- Closes each end of the beam through which a lead-screw nut lifts a carriage, and joins it to the carriage's side plate.
- Datum: centre of the beam's end; x forward, z up.
- Beam: aluminium box tube, 50 along x and 40 along z, wall 3, to be welded on all round.
- Side plate: 5 mm thick, flat against this part, with 9 mm holes for M8 x 16 screws at z ±38. The screws go in from outside; nuts can't be reached.
- Screw heads of a guide block come to within 33.7 behind the datum.
- Load: 760 N vertically, and up to 67 N m from the beam's bending about x.
- The beam is cut to suit this part's thickness.
- Indoors, inside covers. 200 a year.

With no access for nuts, this plate must hold the threads itself. The screws stand 11 mm out of the side plate, so 10 mm of 6061-T6 uses nearly all of that. 67 N m over screws 76 mm apart is about 880 N on each, little for M8.

The outline is laser cut. It stands 5 mm out all round the beam, which leaves a ledge for the fillet weld, and runs up and down into two rounded ears with 11 mm of metal round each thread's centre. At 60 mm wide it stays 3.7 mm off the block's screw heads.

A window of 36 x 26 in the middle vents the tube during welding. The M8 threads are tapped only after welding, so that heat doesn't spoil them.

CAD program (OpenSCAD, mm):

```openscad
// Beam end. The origin is midway through its thickness, 5 mm outward from the beam's end.

$fn = 96;

SIDES = [1, -1];
BEAM_W = 50;
BEAM_H = 40;
BEAM_END_T = 10;
BEAM_LAND = 5;
BEAM_EAR = 11;
BEAM_BOLTS = 76;

module centred(width, height, r) {
    offset(r) square([width - 2 * r, height - 2 * r], center = true);
}

module contour() {
    hull() {
        for (x = SIDES, z = SIDES)
            translate([x * BEAM_W / 2, z * BEAM_H / 2]) circle(BEAM_LAND);
        for (s = SIDES)
            translate([0, s * BEAM_BOLTS / 2]) circle(BEAM_EAR);
    }
}

rotate([90, 0, 0])
    linear_extrude(BEAM_END_T, center = true)
        difference() {
            contour();
            centred(BEAM_W - 14, BEAM_H - 14, 6);  // vents the beam for welding
            for (s = SIDES)
                translate([0, s * BEAM_BOLTS / 2]) circle(d = 8);
        }
```
